Dealers reach a warehouse robot's fuses through a small opening in its flat roof; this lid closes it. Datum: the floor midway between the drive wheels; x forward, y left, z up.

- Opening: from x = -222, where it is 124 wide, to x = -256, where it is 160 wide, with 3 mm corners. The roof's outer face is z = 346.
- A ledge at each end carries the lid at z = 342.8. Its inner edge runs from y = ±55 at the front to ±73 at the rear.
- A post at x = -232, y = 0 ends at the same height and has an M4 thread.
- The tallest fuse reaches z = 336.6.
- One screw only; after that the lid must come out with bare fingers.
- It must lie flush within 0.5 mm, and bear a push of 50 N.
- 100 a year, indoors.

Ledges and post lie in one plane, 3.2 below the roof's face. A flat plate of 3 mm therefore ends 0.2 under the roof and needs no forming: it is laser-cut from ABS sheet. It also clears the tallest fuse by 6.2.

The outline follows the opening with about 0.5 of gap: 33 deep, 123 wide in front and 158 behind, with 3 mm corners. It rests on each ledge by 6 mm or more, measured along y.

One 4.5 hole over the post takes the M4 screw. The post also halves the span. A push of 50 N midway between post and ledge, at most 73 mm apart, gives 50 x 73/4 = 912 N mm on a section of 50 mm³, or 18 MPa. ABS bears about twice that.

With so small a gap nobody could grip the edge. A notch 16 wide and 3 deep in the middle of the rear edge lets a finger nail under it.

CAD program (CadQuery, mm):

```python
"""Rear lid. x and y are the brief's; z = 0 is the lid's underside, which lies 342.8 above the floor."""

import cadquery as cq

CLEAR = {3: 3.4, 4: 4.5, 5: 5.5, 6: 6.6, 8: 9, 10: 11}  # clearance holes, ISO 273 medium
SEAM = 0.5
SKIN = 3  # wall of all covers
TRIM_R = 3  # corners of the opening, which the lid's own corners follow
LID_SCREW_X = -232
LID = [(-222, 62), (-256, 80)]
LID_NOTCH = (16, 3)


def symmetric(half):
    """A closed outline from its half on the +y side."""
    return half + [(x, -y) for x, y in reversed(half) if y]


def lid_outline(gap):
    (x0, y0), (x1, y1) = LID
    return symmetric([(x0 - gap, y0 - gap), (x1 + gap, y1 - 2 * gap)])


# for a finger nail
notch = (
    cq.Workplane("XY", origin=(LID[1][0] + SEAM, 0, 0))
    .rect(2 * LID_NOTCH[1], LID_NOTCH[0])
    .extrude(SKIN)
    .edges("|Z")
    .fillet(2)
)

result = (
    cq.Workplane("XY")
    .polyline(lid_outline(SEAM))
    .close()
    .extrude(SKIN)
    .edges("|Z")
    .fillet(TRIM_R)
    .faces(">Z")
    .workplane(origin=(LID_SCREW_X, 0, SKIN))
    .hole(CLEAR[4])
    .cut(notch)
)
```
